The base holds a robot arm of 2 kg payload on a trolley and houses the drive of its vertical first axis. It is used indoors, knocked and often moved; 200 a year. Datum: that axis on the mounting face, x to the rear, z up, mm.

- Trolley: M8 bolts at x −53 and 21, y ±64; 4 mm dowels at (−60, ±52) and (32, ±66).
- Reducer, 70 diameter, from above: its closing flange rests at z 144, with a 48 spigot below and eight M4 on a 61 circle, put in from underneath.
- Motor, 60 square and 112 long, upright at x 55. Its plate bears upward on z 121, with M4 at (15, ±30.5) and (93, ±20). Its belt to the first axis is 47 across and lies at z 124.5–133.5.
- Stop block and buffers: an arc of radii 38–57, 92° to each side of the front, z 147–162. Each end takes 6.4 kN. M5 retaining screw at (−44, 0).
- The turret's stop dog sweeps a 116 circle above z 162; the turret's underside is at z 174.
- Zeroing pin through the turret's tab: 5 diameter, upright at (94, 0), into the top.
- Earth screw: M4 at (−30, 30), from underneath into z 136.
- Closing plates: rear at x 116, 102 × 153; sides at y ±69, 104 × 75.5; one underneath.
- Tilting moment: 148 N m.

One piece has to be bench foot, motor housing and reducer seat, with closed rooms inside. At 200 a year that suits a sand casting in A356, cast on its side round one core and milled on five sides.

A round column, 128 mm across, carries the reducer, and a box behind it holds the motor. The column's wall is 6.5 mm. The reducer's flange lies on a ledge 8 mm thick, whose screw heads are sunk from below. Four bosses for the motor plate are tied to the walls and spot faced.

The stop's track is milled 15 mm deep into the top, with 11 mm of metal under it for the M5 thread. Its closed ends take the buffer force directly. Only 3 mm is left between track and reducer bore, the price of a compact collar.

The tilting moment puts 148/0.074 = 2.0 kN on a pair of trolley bolts. The foot is 148 mm wide to reach them, and scoops above the rear two make room for a key.

The model, in build123d:

```python
"""Base."""

import functools
import math
from collections import namedtuple
from build123d import *

SHOULDER_X, SHOULDER_Z = -5, 345  # J2 from the J1 axis and the mounting face
LEAD = 0.5  # lead-in chamfer
DRAFT = math.tan(math.radians(1.5))
PITCH = {3: 0.5, 4: 0.7, 5: 0.8, 6: 1}
CLEARANCE = {3: 3.4, 4: 4.5, 5: 5.5}
COUNTERBORE = {3: (6, 3.2), 4: (7.5, 4.2)}
SINK_D = {CLEARANCE[3]: 6.8, CLEARANCE[4]: 9.1}  # for ISO 10642, by the hole
PIN_LEAD = 0.3
MARK_WIDTH = 2.5  # of a notch that marks zero; the base has none


def circle_of(count, d, start=0):
    return [(d / 2 * math.cos(a), d / 2 * math.sin(a)) for a in (math.radians(start + 360 * k / count) for k in range(count))]


def rounded(u0, v0, u1, v1, r):
    """The ring of a rectangle with round corners."""
    return [(u0 + r, v0 + r, r), (u1 - r, v0 + r, r), (u1 - r, v1 - r, r), (u0 + r, v1 - r, r)]


def grown(ring, by):
    return [(u, v, r + by) for u, v, r in ring]


def shifted(points, du, dv):
    return [(u + du, v + dv, *rest) for u, v, *rest in points]


def toward(at, angle, along, across=0):
    c, s = math.cos(math.radians(angle)), math.sin(math.radians(angle))
    return at[0] + along * c - across * s, at[1] + along * s + across * c


def band(inner, outer, half, r, middle=0):
    """The ring of a curved band about the origin, half degrees to each side of middle, with round corners."""
    low, high = inner + r + 0.01, outer - r + 0.01
    a, b, c, d = ((*toward((0, 0), middle + side * (half - math.degrees(math.asin(r / reach))), reach), r) for side, reach in ((-1, low), (-1, high), (1, high), (1, low)))
    return [a, b, (0, 0, outer), c, d, (0, 0, -inner)]


BASE_R, BASE_TOP, BASE_REAR = 64, 156, 116
COLLAR_R, COLLAR_TOP = 61, 172
BOX_HALF = 52  # half width of the box behind the column
BAY_HALF, BAY = 69, rounded(9, 78, 114, 154.5, 5)  # the raised bay on each side, and its plate
SIDE_SCREWS = [(x, z) for x in (13, 38, 110) for z in (82, 150.5)]
SIDE_WINDOW = rounded(24, 92, 98, 128, 8)  # a short key reaches the screws that tension the J1 belt
BOLT_ARCH = [(3, -10, 3), (50, -10, 3), (50, 60, 6), (19, 59, 7)]  # room for a key on the rear foot bolts
REAR_RIM = rounded(101, 146, 120, 157.5, 2)  # the rib across the rear of the top
FOOT_FRONT, FOOT_HALF, FOOT_H = -64, 74, 9
FOOT_PAD = [(-31, 2, 2), (5, 2, 2), (1, 12, 3), (-27, 12, 3)]
FOOT_BOLTS, FOOT_HOLE = [(x, side * 64) for x in (-53, 21) for side in (1, -1)], 9
FOOT_PINS, FOOT_PIN_D = [(x, side * y) for x, y in ((-60, 52), (32, 66)) for side in (1, -1)], 4  # a dowel hole beside each bolt
FOOT_LUG, FOOT_TAPS = [(-5, 2, 2), (5, 2, 2), (0, 10, 6)], [(-33, 5.5), (3.5, 5.5)]  # two lugs on each side, each with an M4 hole in the foot's edge
STOP_ROOM = (117, 10)  # the recess in the collar: diameter, depth
STOP_TRACK = (38, 57)
STOP_TRACK_DEPTH = 15
STOP_HALF = 35
J1_BUFFER_ARC = 57
STOP_SCREW_R = 44
SHOULDER_SCREW = (6, 10, 5, 9.5)
TURRET_BOTTOM = -171
TAB_HOLE = 99
ZERO_HOLE = 5
Frame = namedtuple("Frame", "side corner flange circle screw screws spigot shaft shaft_length key brake encoder step")
FRAME_60 = Frame(60, 6, 7, 70, 5, 4, 50, 14, 30, 5, 26, 22, 12)
FRAME_40 = Frame(40, 5, 5, 46, 4, 2, 30, 8, 20, 3, 20, 16, 10)
HAT_LENGTH = 40
RING_D = 70
RING_HOLES = circle_of(8, 61)
CENTRES = {"J1": 55, "J2": 127.5, "J3": 135, "J4": 55.5, "J5": 114}  # belts of 250, 355, 370, 201 and 327
J1_SEAT = SHOULDER_Z + TURRET_BOTTOM + 12  # back of the J1 reducer
J1_LEDGE, J1_MOTOR_Z = J1_SEAT - HAT_LENGTH - 10, 116
Plate = namedtuple("Plate", "frame t ring slots screw turn")
PLATES = {
    "J1": Plate(FRAME_60, 5, [(-40, -30.5, 6), (24, -24, 6), (38, -20, 6.5), (38, 20, 6.5), (24, 24, 6), (-40, 30.5, 6), (-55, 0, -26)],
                [(-40, -30.5), (-40, 30.5), (38, -20), (38, 20)], 4, 0),
    "J2": Plate(FRAME_60, 5, [(-24, -24, 6), (24, -24, 6), (24, 24, 6), (8, 41, 6.5), (-40, 18, 6.5), (-40, -18, 6.5)],
                [(8, 41), (-40, 18), (-40, -18)], 4, 90),
    "J3": Plate(FRAME_60, 5, [(-24, -24, 6), (-3, -38, -8), (12, -38.5, 6.5), (24, -24, 6), (24, 24, 6), (18, 38, 6.5), (-14, 38, 6.5), (-24, 24, 6)],
                [(12, -38.5), (18, 38), (-14, 38)], 4, 90),
    "J4": Plate(FRAME_40, 5, [(-16, -16, 4), (16, -16, 4), (31, -10.5, -6), (28, 1, 5.5), (28, 14, 5.5), (16, 16, 4),
                              (-16, 16, 4), (-28, 14, 5.5), (-28, 1, 5.5), (-31, -10.5, -6)],
                [(28, 2), (28, 13), (-28, 13), (-28, 2)], 3, 90),
    "J5": Plate(FRAME_40, 5, [(-16, -16, 4), (16, -16, 4), (28, -11, 5.5), (28, 11, 5.5), (16, 16, 4), (-16, 16, 4), (-28, 11, 5.5), (-28, -11, 5.5)],
                [(28, -11), (28, 11), (-28, 11), (-28, -11)], 3, 0)}
BASE_WALL = 6.5
BASE_MOUTH = [(0, 0, 47), (92, -24, 16), (92, 24, 16)]  # in the underside
BASE_WINDOW = rounded(-38, 11.5, 38, 142, 5)  # in the rear
REAR_SCREWS = [(u, v) for u in (-45, 45) for v in (8, 78, 149)] + [(0, 8), (0, 149)]
BOTTOM_PLATE, BOTTOM_T = [(-47, 0, 6), (-25, -47, 6), (25, -48.5, 6), (60, -44.5, 6), (100, -33, 12),
                          (100, 33, 12), (60, 44.5, 6), (25, 48.5, 6), (-25, 47, 6)], 2
BOTTOM_SCREWS = [(u, side * v) for u, v in ((-25, 47), (25, 49), (60, 46)) for side in (1, -1)]
EARTH_POINTS = {"base": (-30, 30), "turret": (44, -68), "upper arm": (0, -56), "forearm": (164, 0)}


def tangents(ring):
    """For each circle of a ring: the points where the outline meets it, lies midway on it, and leaves it."""
    normals = []
    for (ax, az, ar), (bx, bz, br) in zip(ring, ring[1:] + ring[:1]):
        normals.append(math.atan2(bz - az, bx - ax) - math.acos((ar - br) / math.hypot(bx - ax, bz - az)))
    arcs = []
    for (x, z, r), come, go in zip(ring, normals[-1:] + normals, normals):
        turn = (go - come) % math.tau if r > 0 else -((come - go) % math.tau)
        arcs.append([(x + r * math.cos(come + turn * t), z + r * math.sin(come + turn * t)) for t in (0, 0.5, 1)])
    return arcs


def outline(ring, y=None):
    """The wire of a ring: in the XY plane, or upright at y."""
    arcs = [[Vector(u, v) if y is None else Vector(u, y, v) for u, v in arc] for arc in tangents(ring)]
    return Wire([edge for arc, after in zip(arcs, arcs[1:] + arcs[:1]) for edge in (Edge.make_three_point_arc(*arc), Edge.make_line(arc[2], after[0]))])


def prism(ring, y0, y1):
    return Solid.extrude(Face(outline(ring, y0)), (0, y1 - y0, 0))


def slab(ring, z0, z1, plane=Plane.XY):
    return Solid.extrude(plane.offset(z0) * Face(outline(ring)), plane.z_dir * (z1 - z0))


def drafted(ring, half, near=None):
    """A ring at both sides, growing toward the parting in the middle; with near, on one side only, from half in to near."""
    if near is not None:
        return Solid.make_loft([outline(ring, half), outline(grown(ring, abs(half - near) * DRAFT), near)], ruled=True)
    return Solid.make_loft([outline(ring, -half), outline(grown(ring, half * DRAFT), 0), outline(ring, half)], ruled=True)


def turned(profile, plane=Plane.XY):
    """A solid of revolution about the plane's normal, from (diameter, height) points."""
    return plane * Solid.revolve(Face(Wire.make_polygon([(d / 2, 0, z) for d, z in profile])), 360, Axis.Z)


def block(x0, x1, y0, y1, z0, z1):
    return Solid.make_box(abs(x1 - x0), abs(y1 - y0), abs(z1 - z0), Plane((min(x0, x1), min(y0, y1), min(z0, z1))))


def post(d, z0, z1, u=0, v=0, plane=Plane.XY):
    return plane * Solid.make_cylinder(d / 2, abs(z1 - z0), Plane((u, v, min(z0, z1))))


def softened(solid, radius):
    """A prism along Y with the edges of both ends rounded."""
    return solid.fillet(radius, [edge for end in solid.faces().filter_by(Axis.Y) for edge in end.edges()])


def beside(y, x=0, z=0):
    """A face that looks out to the side on which y lies; u is x, and v is z if y < 0, else -z."""
    return Plane((x, y, z), x_dir=(1, 0, 0), z_dir=(0, math.copysign(1, y), 0))


def behind(x, z=0):
    """A face that looks to the rear; u is y, v is z."""
    return Plane((x, 0, z), x_dir=(0, 1, 0), z_dir=(1, 0, 0))


def below(z, x=0):
    """A face that looks down; u is x, v is -y."""
    return Plane((x, 0, z), x_dir=(1, 0, 0), z_dir=(0, 0, -1))


def flipped(points):
    """The same places, seen from the other side."""
    return [(u, -v) for u, v, *_ in points]


def seen(points, side):
    """(x, z) places on the face beside(side * y)."""
    return flipped(points) if side > 0 else [p[:2] for p in points]


Bore = namedtuple("Bore", "face steps")  # steps of (diameter, depth), each with a lead-in
Taps = namedtuple("Taps", "face spots d depth through", defaults=[False])
Drills = namedtuple("Drills", "face spots d depth head", defaults=[None])  # head: (diameter, depth) of a counterbore, or "sunk"
Reams = namedtuple("Reams", "face spots d depth through lead", defaults=[False, PIN_LEAD])
Pocket = namedtuple("Pocket", "face ring depth")
Slot = namedtuple("Slot", "face ends d depth")  # for a second dowel: as wide as the pin, with a lead-in
Notch = namedtuple("Notch", "face angle floor depth")  # a zero mark in a rim: its way and its floor from the face's origin
Groove = namedtuple("Groove", "face bore")  # round the face's origin, for an O-ring of this bore, which lies against its outer wall
FACE_CORD, FACE_GROOVE = 1, (0.75, 1.5)  # that O-ring's cord; its groove: depth, width
POINT = math.tan(math.radians(20)) / 2  # a drill's point, by its diameter


def notch_ends(cut):
    return [toward((0, 0), cut.angle, cut.floor + MARK_WIDTH / 2 + out) for out in (4, 0)]


def groove_walls(cut):
    outside = cut.bore + 2 * FACE_CORD
    return outside, outside - 2 * FACE_GROOVE[1]


def cutter(cut):
    """The solids that a feature takes away."""
    if isinstance(cut, Groove):
        return [cut.face * tube(*groove_walls(cut), -FACE_GROOVE[0], 0)]
    if isinstance(cut, Pocket):
        return [slab(cut.ring, -cut.depth, 1, cut.face)]
    if isinstance(cut, Slot):
        levels = ((-cut.depth, 0), (-PIN_LEAD, 0), (0, PIN_LEAD))
        return [Solid.make_loft([cut.face.offset(z) * outline([(*end, cut.d / 2 + by) for end in cut.ends]) for z, by in levels], ruled=True)]
    if isinstance(cut, Notch):
        return [slab([(*end, MARK_WIDTH / 2) for end in notch_ends(cut)], -cut.depth, 1, cut.face)]
    if isinstance(cut, Bore):
        profile, top = [(0, 0)], 0
        for d, depth in cut.steps:
            profile += [(d + 2 * LEAD, -top), (d, -top - LEAD), (d, -depth)]
            top = depth
        return [turned([*profile, (0, -top)], cut.face)]
    d, depth = cut.d, cut.depth
    if isinstance(cut, Drills):
        head = [(d, 0)] if not cut.head else [(SINK_D[d] + 1, 0.5), (d, (d - SINK_D[d]) / 2)] if cut.head == "sunk" else [(cut.head[0], 0), (cut.head[0], -cut.head[1]), (d, -cut.head[1])]
        profile = [*head, (d, -depth), (0, -depth)]
    elif cut.through:
        profile = [(d, 0), (d, -depth), (0, -depth)]
    else:
        core, deeper = (d - PITCH[d], depth + 2 * PITCH[d]) if isinstance(cut, Taps) else (d - 0.2, depth + 0.6)
        profile = [(d, 0), (d, -depth), (core, -depth), (core, -deeper), (0, -deeper - core * POINT)]
    if isinstance(cut, Reams) and cut.lead:
        profile[:1] = [(d + 2 * cut.lead, 0), (d, -cut.lead)]
    hole = turned([(0, profile[0][1]), *profile])
    return [cut.face.location * Pos(u, v) * hole for u, v in cut.spots]


def machine(cuts):
    """Cuts the features out of the part that is being built."""
    for kinds in ((Pocket, Slot, Notch, Groove), (Bore,), (Taps, Reams), (Drills,)):
        if solids := [solid for cut in cuts if isinstance(cut, kinds) for solid in cutter(cut)]:
            add(solids, mode=Mode.SUBTRACT)


J1_FLANGE, J1_LEDGE_BORE = 2, 48
J1_LEDGE_T = J1_SEAT - HAT_LENGTH - J1_FLANGE - J1_LEDGE


def pad_spots(axis, at):
    return shifted(PLATES[axis].slots, *at)


J1_MOTOR = (CENTRES["J1"], 0)
J1_PADS, PAD_SPOT = J1_MOTOR_Z + PLATES["J1"].t, 18  # spot faced bosses for the motor plate
BELT_WAY = Pocket(below(J1_PADS), rounded(2, -26.5, 28, 26.5, 8.5), J1_LEDGE - J1_PADS - 1)  # their flanks are milled, 3 clear of the belt
BASE_EARTH = Taps(below(J1_LEDGE), flipped([EARTH_POINTS["base"]]), 4, 7)
STOP_FLOOR = COLLAR_TOP - STOP_ROOM[1]
TRACK_FLOOR, TRACK_CORNER = STOP_FLOOR - STOP_TRACK_DEPTH, 5.3
BASE_CUTS = [
    Bore(Plane.XY.offset(COLLAR_TOP), [STOP_ROOM, (RING_D, COLLAR_TOP - J1_LEDGE - J1_LEDGE_T), (J1_LEDGE_BORE, COLLAR_TOP - J1_LEDGE)]),
    Pocket(Plane.XY.offset(STOP_FLOOR), band(*STOP_TRACK, STOP_HALF + J1_BUFFER_ARC, TRACK_CORNER, 180), STOP_TRACK_DEPTH),
    Taps(Plane.XY.offset(TRACK_FLOOR), [(-STOP_SCREW_R, 0)], SHOULDER_SCREW[2], TRACK_FLOOR - J1_LEDGE, True),
    Drills(below(J1_LEDGE), RING_HOLES, CLEARANCE[4], J1_LEDGE_T, COUNTERBORE[4]),
    Taps(below(J1_PADS), pad_spots("J1", J1_MOTOR), 4, 9),
    Pocket(below(0), grown(BOTTOM_PLATE, 0.3), BOTTOM_T + 0.2),
    Taps(below(BOTTOM_T + 0.2), BOTTOM_SCREWS, 3, 7),
    Drills(below(0), FOOT_BOLTS, FOOT_HOLE, FOOT_H + 1),
    Reams(below(0), FOOT_PINS, FOOT_PIN_D, FOOT_H + 1, True),
    *(Taps(beside(side * FOOT_HALF), seen(FOOT_TAPS, side), 4, 7) for side in (1, -1)),
    Taps(behind(BASE_REAR), REAR_SCREWS, 3, 6),
    *(Taps(beside(side * BAY_HALF), seen(SIDE_SCREWS, side), 3, 5) for side in (1, -1)),
    Reams(Plane.XY.offset(BASE_TOP + 1), [(TAB_HOLE + SHOULDER_X, 0)], ZERO_HOLE, 8, True)]


@functools.cache
def base_skin():
    """With stock on the underside, the rear and the collar's top."""
    with BuildPart() as skin:
        add(turned([(0, -2), (2 * BASE_R, -2), (2 * BASE_R, BASE_TOP - 1), (2 * COLLAR_R, BASE_TOP + 3), (2 * COLLAR_R, COLLAR_TOP + 2), (0, COLLAR_TOP + 2)]))
        for side in (1, -1):
            add(Solid.make_loft([outline(BOLT_ARCH, side * BOX_HALF), outline(grown(BOLT_ARCH, 3), side * (BOX_HALF + 20))]), mode=Mode.SUBTRACT)
        add(drafted(rounded(12, -2, BASE_REAR + 2, BASE_TOP - 1, 2), BOX_HALF))
        add(drafted(REAR_RIM, BOX_HALF - 1))
        add(drafted(BAY, BAY_HALF))
        with BuildSketch(Plane.XY.offset(-6)):
            Polygon((FOOT_FRONT - 2, 0), (FOOT_FRONT, -FOOT_HALF), (34, -FOOT_HALF), (64, -BOX_HALF + 2),
                    (64, BOX_HALF - 2), (34, FOOT_HALF), (FOOT_FRONT, FOOT_HALF), align=None)
            fillet([v for v in vertices() if abs(v.Y) > BOX_HALF], 7)
        plan = extrude(amount=FOOT_H + 16, mode=Mode.PRIVATE)
        add(plan & drafted(rounded(-90, -2, 90, FOOT_H, 2), FOOT_HALF + 1))
        add(drafted(FOOT_PAD, FOOT_HALF - 4))
        for x, _ in FOOT_TAPS:
            add(drafted(shifted(FOOT_LUG, x, 0), FOOT_HALF))
    return skin.part


@functools.cache
def base_room():
    inner, rear, ceiling = BOX_HALF - BASE_WALL, BASE_REAR - 8, BASE_TOP - BASE_WALL
    with BuildPart() as room:
        add(post(2 * (BASE_R - BASE_WALL), 12, J1_LEDGE) - [block(-6, 70, side * inner, side * 70, 0, 200) for side in (1, -1)])
        add(prism(SIDE_WINDOW, -BAY_HALF - 20, BAY_HALF + 20))
        add(slab(rounded(0, -inner, rear, inner, 6), 12, J1_LEDGE))
        add(softened(prism(grown(rounded(9, 78, rear + BASE_WALL, J1_LEDGE + BASE_WALL, 12), -BASE_WALL), BASE_WALL - BAY_HALF, BAY_HALF - BASE_WALL), 4))
        add(slab(rounded(58, -58, rear, 58, 8), J1_LEDGE - 6, ceiling))
        add(post(24, J1_LEDGE - 6, ceiling, *J1_MOTOR))
        for x, y in pad_spots("J1", J1_MOTOR):  # bosses for the motor plate, each tied to the wall
            add(slab([(x, y, 5.5), (x + 22 * (x > 50), y + math.copysign(42, y) * (x < 50), 5.6)], J1_PADS - 2, ceiling + 1), mode=Mode.SUBTRACT)
        add(slab(BASE_MOUTH, -5, 14))
        add(slab(BASE_WINDOW, -9, 5, behind(BASE_REAR)))
    return room.part


def tube(outside, inside, z0, z1):
    return turned([(inside, z0), (outside, z0), (outside, z1), (inside, z1)])


with BuildPart() as base:
    add(base_skin())
    add([block(-100, 150, -100, 100, -10, 0), block(-100, 150, -100, 100, COLLAR_TOP, 200), block(BASE_REAR, 150, -100, 100, -10, 200)], mode=Mode.SUBTRACT)
    add(base_room(), mode=Mode.SUBTRACT)
    add([post(PAD_SPOT, J1_PADS - 3, J1_PADS, *spot) for spot in pad_spots("J1", J1_MOTOR)], mode=Mode.SUBTRACT)
    machine([*BASE_CUTS, BELT_WAY, BASE_EARTH])

result = base.part
```
